The propeller lifts a 30 g flying ball. It should give about 0.29 N at 9,400 rpm, clockwise seen from above, for 2.2 mN m, while the core that carries it turns the other way at 3,600 rpm. Datum: ball centre, z up the axle.

- Axle: a steel journal, 2.5 mm thick, from z = -2.8 to -11.8. A loose washer, 6 x 0.5 mm, lies under the collar at the top; a sleeve 4.3 across stops the lower end. Thrust is upward. Leave about 0.35 mm of end play.
- Drive: a 7-tooth acetal pinion, module 0.4, 20°, profile shift +0.6, tip diameter 3.9, 6.4 mm from the axis, from z = -2.6 to -6.1. The speed ratio is 3.57.
- Room: the core's floor is at z = -2.1; lights pass round the blades outside radius 37.

It must bear a 1.5 m fall and a sudden block, when the pinion's 2.5 mN m becomes 8.9 mN m here. 300,000 a year.

Blades, hub and gear are one PA6 moulding, so no joint has to carry the torque; PA6 is tough enough for thin blades that get knocked. The ratio asks for 25 teeth. Their profile is shifted by -0.6, to match the pinion and keep the centres at 6.4 mm.

Power falls as the disc grows, so the three blades reach radius 35 mm, 2 mm short of the lights. The disc of 0.00385 m² moves air at 5.6 m/s for 0.29 N. The blades are 0.65 mm thick and twist from about 31° at 12 mm radius to 18° at the tip.

The hub is its own bearing: a 2.62 mm bore, 8.15 mm long. With the 0.5 mm washer that leaves 0.35 mm of the 9 mm journal as end play. A recess at the top takes the washer. Gear and hub are cored out round the bearing tube to keep the walls thin and even.

The model, in CadQuery:

```python
"""Propeller."""

import math
import cadquery as cq

WALL = 0.75
DRAFT = 0.6
LEAD_IN = 0.3
COLLAR_T = 0.7
JOURNAL_D = 2.5
JOURNAL_PLAY = 0.12
DRUM_BOTTOM = -2.1
COLLAR_Z = DRUM_BOTTOM - COLLAR_T
CAMBER = 0.04
SHUT_OFF = 4  # slope of faces where the mould's halves meet
MOTOR_AT = 217
MODULE = 0.4
GEAR_TEETH = 25
SHIFT = 0.6
BACKLASH = 0.08
GEAR_TIP_R = 5.18
WASHER_T = 0.5
BLADES, BLADE_AT, BLADE_T = 3, 80, 0.65
BLADE_ROWS = ((2, -2.2, -8.2, 2.2, -10.8), (5.6, -2.3, -8.2, 2.3, -10.9), (12, -4.2, -8.1, 4.4, -13.2), (19, -5.6, -8.2, 5.8, -13.9),
              (26, -5.1, -8.7, 5.5, -13.1), (32, -3.1, -9.4, 4.5, -12.1), (35, -0.2, -10.3, 2.8, -11.3))
GEAR_TOP, GEAR_BOTTOM, FLANGE_BOTTOM, FLANGE_R = -2.85, -6.8, -7.5, 5.6
PROP_HUB_R, PROP_HUB_BOTTOM, GEAR_POCKET_R = 4.1, -11.5, 3.2
PROP_HUB_TOP = COLLAR_Z - WASHER_T - 0.05


def tan(degrees):
    return math.tan(math.radians(degrees))


def polar(r, degrees):
    return r * math.cos(math.radians(degrees)), r * math.sin(math.radians(degrees))


def turned(outline):
    """An outline of (r, z) revolved about the axle."""
    return cq.Workplane("XZ").polyline(outline).close().revolve(360, (0, 0, 0), (0, 1, 0))


def about_axle(body, degrees):
    return body.rotate((0, 0, 0), (0, 0, 1), degrees)


def post(r, tip, root, draft=DRAFT):
    """A drafted boss or core pin: radius r at the height tip, growing toward root."""
    return turned([(0, tip), (r, tip), (r + abs(root - tip) * tan(draft), root), (0, root)])


def bore(d, mouth, end):
    """A parallel hole with a lead-in at its mouth."""
    way = math.copysign(1, end - mouth)
    return turned([(0, mouth), (d / 2 + LEAD_IN * 0.7, mouth), (d / 2, mouth + way * LEAD_IN), (d / 2, end), (0, end)])


def camber_line(row, past=0.0, lift=0.0):
    """Leading edge, middle and trailing edge of a blade section as (y, z), drawn on by past and raised by lift."""
    _, y0, z0, y1, z1 = row
    rise = CAMBER * ((y1 - y0) ** 2 + (z1 - z0) ** 2) / abs(y1 - y0)
    more = past / abs(y1 - y0)
    return [(y0 + u * (y1 - y0), z0 + u * (z1 - z0) + 4 * u * (1 - u) * rise + lift) for u in (-more, 0.5, 1 + more)]


def blade(rows, thickness):
    """A cambered, twisted blade along +x."""
    sections = []
    for inner, row, outer in zip((rows[0], *rows), rows, (*rows[1:], rows[-1])):
        pitch = (row[4] - row[2]) / (row[3] - row[1])
        droop = (outer[2] - inner[2] - pitch * (outer[1] - inner[1])) / (outer[0] - inner[0])
        half = thickness / 2 * math.hypot(1, pitch, 0.8 * droop)
        back, face = camber_line(row, lift=half), camber_line(row, -2 * half * tan(SHUT_OFF), -half)
        section = (
            cq.Workplane("YZ", origin=(row[0], 0, 0))
            .moveTo(*back[0])
            .threePointArc(back[1], back[2])
            .lineTo(*face[2])
            .threePointArc(face[1], face[0])
            .close()
        )
        sections.append(section.val())
    return cq.Workplane(obj=cq.Solid.makeLoft(sections))


def over_blade(row, top, past, lift=0.0):
    """The outline that stands on a blade section and widens up to the height top."""
    lead, middle, trail = camber_line(row, past, lift)
    way = math.copysign(tan(SHUT_OFF), lead[0] - trail[0])
    return (
        cq.Workplane("YZ", origin=(row[0], 0, 0))
        .moveTo(*lead)
        .threePointArc(middle, trail)
        .lineTo(trail[0] - way * (top - trail[1]), top)
        .lineTo(lead[0] + way * (top - lead[1]), top)
        .close()
    )


def gear_outline(teeth, shift, tip_r, first, z):
    """Involute teeth of 20 degrees at the height z; the first tooth points at the bearing first."""
    pitch_r, pressure = MODULE * teeth / 2, math.radians(20)
    base_r, root_r = pitch_r * math.cos(pressure), pitch_r - MODULE * (1.35 - shift)
    thickness = MODULE * (math.pi / 2 + 2 * shift * math.tan(pressure)) - BACKLASH / 2

    def half_angle(r):
        roll = math.acos(min(base_r / r, 1))
        return math.degrees(thickness / (2 * pitch_r) + math.tan(pressure) - pressure - math.tan(roll) + roll)

    radii = [root_r + (tip_r - root_r) * k / 5 for k in range(6)]
    outline = cq.Workplane("XY", origin=(0, 0, z)).moveTo(*polar(root_r, first - half_angle(root_r)))
    for k in range(teeth):
        at = first + 360 * k / teeth
        rising, falling = ([polar(r, at + side * half_angle(r)) for r in radii] for side in (-1, 1))
        outline = (
            outline.spline(rising[1:], includeCurrent=True)
            .threePointArc(polar(tip_r, at), falling[-1])
            .spline(falling[-2::-1], includeCurrent=True)
            .threePointArc(polar(root_r, at + 180 / teeth), polar(root_r, at + 360 / teeth - half_angle(root_r)))
        )
    return outline.close()


GEAR_AT = MOTOR_AT + 180 / GEAR_TEETH


def make_propeller():
    # fills the corner between blade and gear flange
    root = over_blade(BLADE_ROWS[0], FLANGE_BOTTOM, 0.25, -0.1).extrude(FLANGE_R)
    root = root.intersect(about_axle(post(FLANGE_R, FLANGE_BOTTOM, PROP_HUB_BOTTOM, 0), 180))

    propeller = post(PROP_HUB_R, PROP_HUB_BOTTOM, FLANGE_BOTTOM, 1)
    propeller = propeller.union(about_axle(post(FLANGE_R, GEAR_BOTTOM, FLANGE_BOTTOM, 0), BLADE_AT + 60))
    gear = gear_outline(GEAR_TEETH, -SHIFT, GEAR_TIP_R, GEAR_AT, GEAR_BOTTOM).extrude(GEAR_TOP - GEAR_BOTTOM)
    propeller = propeller.union(gear)
    for part in (root, blade(BLADE_ROWS, BLADE_T)):
        for k in range(BLADES):
            propeller = propeller.union(about_axle(part, BLADE_AT + 360 * k / BLADES))

    tube = (JOURNAL_D + JOURNAL_PLAY) / 2 + WALL
    for r, floor, mouth in ((GEAR_POCKET_R, GEAR_BOTTOM, GEAR_TOP), (PROP_HUB_R - WALL, FLANGE_BOTTOM, PROP_HUB_BOTTOM)):  # coring
        propeller = propeller.cut(turned([(tube, mouth), (tube + 0.07, floor), (r - 0.07, floor), (r, mouth)]))
    propeller = propeller.cut(post(tube + 0.3, PROP_HUB_TOP, GEAR_TOP))  # room for the washer
    return propeller.cut(bore(JOURNAL_D + JOURNAL_PLAY, PROP_HUB_TOP, PROP_HUB_BOTTOM))


result = make_propeller()
```
